Datum: spindle axis x = y = 0; tilt axis z = 0, along x. Sizes in mm.

- Job: carry table spindle and gearmotor between two trunnions.
- Ends: welded end plates, outer faces at x = -167 and +123.
- Spindle housing: body 102 across, flange 126 seated at z = 38; four M5 screws from below, on a 114 circle at 45°.
- Gearhead, 80 square, hangs below: centre x = -107, four M6 through-bolts in a 66.5 square; pilot 34 across at x = -94.
- M5 threads from above or below: (±50, ±52) and (90, 0).
- Torch stand, front or rear: M8 at x = ±61, z = -4 and 24.
- Brush plate, rear: M5 at x = -124 and -80, z = 16.
- Load: 46 N m about the tilt axis, from spindle to right end.
- Spatter, knocks. 1,000 a year.

The bolted neighbours want either a flat web or two upright sides, which is the shape of a rolled channel. A length of 140 x 54 x 5 mm S235 section, sawn to 289.5 mm, gives both without a long weld. It stops 0.5 mm short of the right end plate's finished face, so that the plate can be faced alone.

The spindle and gearhead holes are milled in one set-up after welding. That keeps their 94 mm centre distance true for the gears. Both holes are 0.1 mm over the parts they locate.

The 102.1 mm hole leaves the weakest section: a strip of web and a flange on each side. Taken as open strips, 46 N m gives 46,000 x 5 / 5,660 = 41 MPa in torsion, well within the steel's strength.

The 5 mm flanges hold four turns of M8 thread for the torch stand. The stand's holes go through both flanges, so there are threads front and rear.

The part in FreeCAD (millimetres):

```python
"""Cradle channel. The spindle axis is at x = 11 here: add 11 to each x of the brief."""

import math

import FreeCAD as App
import Part
from FreeCAD import Vector

THREAD = {3: (0.5, 2.5, 3.4), 4: (0.7, 3.3, 4.5), 5: (0.8, 4.2, 5.5), 6: (1, 5, 6.6), 8: (1.25, 6.8, 9)}
CLEAR = {d: sizes[2] for d, sizes in THREAD.items()}
CRADLE_LEFT, CRADLE_RIGHT, CRADLE_W, CRADLE_TOP, CRADLE_BOTTOM, CRADLE_WALL = -156, 134, 140, 38, -16, 5
WEB_UNDER = CRADLE_TOP - CRADLE_WALL
FACING = 0.5  # turned off the right end plate after welding, as a seat for the tilt gear
CHANNEL_RIGHT = CRADLE_RIGHT - FACING
SPINDLE_X = 11
STAND_HOLES = [(SPINDLE_X + dx, z) for dx in (-61, 61) for z in (-4, 24)]  # M8, for a torch stand
POSTS = [(SPINDLE_X + x, y) for x in (-50, 50) for y in (-52, 52)]
MOTOR_X = -96
MOTOR_PCD = 94
GEARHEAD_OFFSET = 13
PILOT_D = 34
MOTOR_BOLT = MOTOR_PCD / 2 / math.sqrt(2)
MOTOR_BOLTS = [(MOTOR_X + i * MOTOR_BOLT, j * MOTOR_BOLT) for i, j in ((-1, 1), (-1, -1), (1, -1), (1, 1))]
PINION_X = MOTOR_X + GEARHEAD_OFFSET
BOSS_D = 102
BOSS_PCD = 114
BOSS_BOLTS = [(BOSS_PCD / 2 * math.cos(math.radians(a)), BOSS_PCD / 2 * math.sin(math.radians(a))) for a in (45, 135, 225, 315)]
RIGHT_TAB_X = SPINDLE_X + 90
BRUSH_X = -91
INSULATOR_BOLTS = [(-22, 16), (22, 16)]
WEB_BOLTS = [(SPINDLE_X + x, y) for x, y in BOSS_BOLTS]
WEB_TAPS = POSTS + [(RIGHT_TAB_X, 0)]  # M5
INSULATOR_TAPS = [(BRUSH_X + x, z) for x, z in INSULATOR_BOLTS]  # M5
BOSS_HOLE_D, PILOT_HOLE_D = BOSS_D + 0.1, PILOT_D + 0.1

# a hot-rolled channel, square outside; drawn without its root radii of 8
length = CHANNEL_RIGHT - CRADLE_LEFT
inner_w = CRADLE_W - 2 * CRADLE_WALL
channel = Part.makeBox(length, CRADLE_W, CRADLE_TOP - CRADLE_BOTTOM, Vector(CRADLE_LEFT, -CRADLE_W / 2, CRADLE_BOTTOM))
channel = channel.cut(Part.makeBox(length, inner_w, WEB_UNDER - CRADLE_BOTTOM, Vector(CRADLE_LEFT, -inner_w / 2, CRADLE_BOTTOM)))

holes = []
for places, d in (([(SPINDLE_X, 0)], BOSS_HOLE_D), ([(PINION_X, 0)], PILOT_HOLE_D), (MOTOR_BOLTS, CLEAR[6]), (WEB_BOLTS, CLEAR[5]), (WEB_TAPS, 5)):
    for x, y in places:
        holes.append(Part.makeCylinder(d / 2, CRADLE_WALL, Vector(x, y, WEB_UNDER)))
for x, z in STAND_HOLES:
    holes.append(Part.makeCylinder(8 / 2, CRADLE_W, Vector(x, -CRADLE_W / 2, z), Vector(0, 1, 0)))
for x, z in INSULATOR_TAPS:
    holes.append(Part.makeCylinder(5 / 2, CRADLE_W / 2, Vector(x, 0, z), Vector(0, 1, 0)))
channel = channel.cut(holes)

result = channel.removeSplitter()
Part.show(result)
```
